Needed: the still half of a rotary vacuum seal under a spin coater's spindle, a wearing part changed every year. A hardened flat face, 8 mm across with a 3 mm hole, turns above it at up to 12,000 rpm. Depths below that face, in mm:

- Two fixed pins, 4 thick, stand opposite each other at radius 9.5 and must keep the part from turning. The undersides of their heads are at 0.5 and should allow it 1 of lift.
- The pocket is 27 wide, with its floor at 6.5. The part must be able to sink by 2.
- A spring, 11 outside and 9.4 inside, stands on a washer at 12.5 and gives 7.2 N when 8 long.
- An O-ring, 6 x 1.5, lies in a seat 8.6 wide from 14.1 to 16.1. A 6 bore follows down to 26.6, where the vacuum port begins.

It carries -85 kPa, resist and solvents, runs without oil, and has to lead 5 W into the housing. 200 a year.

Running dry against a hardened face calls for carbon. I turn the cup from resin-impregnated graphite rod, mill its slots and lap its face.

The face is a ring from 3.5 to 7.5 mm across. Small diameters keep the rubbing slow, π × 0.0055 × 200 = 3.5 m/s at the middle, and 7.2 N on 34.6 mm² presses it with 0.21 MPa. The ring stands 1.5 mm proud, more than the 1 mm that it can wear before the pins' heads stop the cup.

Behind it is a disc, 22 mm across and 3 mm thick. Its underside lies 4.5 mm below the turning face, which gives the spring its 8 mm and the cup its 2 mm of sink. Two open slots, 4.8 mm wide, straddle the 4 mm pins with 0.4 mm a side, so the cup can tilt and follow the face.

The stem is 5.94 mm thick and 22 mm long. It seals in the O-ring and runs 10.4 mm in the housing's bore, through which the heat leaves. A 3 mm passage carries the vacuum.

The part in OpenSCAD (millimetres):

```openscad
// Seal cup. The floating member, of seal carbon, with a flat lapped face. Its stem leads the face's heat (5 W at most) and the spindle's static charge
// into the housing, and ends 0.1 above the vacuum port. z = 0 is the disc's underside, 4.5 below the turning face, and z runs up toward that face.

$fn = 96;
eps = 0.01;

LEAD_SLOPE = tan(30);  // the stem's lead-in for the O-ring
CUP_D = 22;
CUP_T = 3;
CUP_FACE = [3.5, 7.5];
CUP_NOSE_H = 1.5;
CUP_SLOT_W = 4.8;
CUP_STEM_D = 6;
CUP_STEM_L = 22;
SEAL_PIN_R = 9.5;
PASSAGE_D = 3;

inner = PASSAGE_D / 2;
stem = CUP_STEM_D / 2 - 0.03;
top = CUP_T + CUP_NOSE_H;
mouth = CUP_FACE[0] / 2;
nose = CUP_FACE[1] / 2;

module slot(length, width) {
    hull()
        for (x = [-length / 2, length / 2])
            translate([x, 0]) circle(d = width);
}

module cup() {
    difference() {
        // Half the section of the turned piece, as radius and height.
        rotate_extrude()
            polygon([
                [inner, -CUP_STEM_L],
                [stem - LEAD_SLOPE, -CUP_STEM_L],
                [stem, 1 - CUP_STEM_L],
                [stem, 0],
                [CUP_D / 2, 0],
                [CUP_D / 2, CUP_T],
                [nose, CUP_T],
                [nose, top],
                [mouth, top],
                [inner, top - mouth + inner]
            ]);

        // Open slots for the two seal pins.
        for (angle = [90, 270])
            rotate([0, 0, angle])
                translate([SEAL_PIN_R + 2, 0, -eps])
                    linear_extrude(CUP_T + 2 * eps)
                        slot(4, CUP_SLOT_W);
    }
}

cup();
```
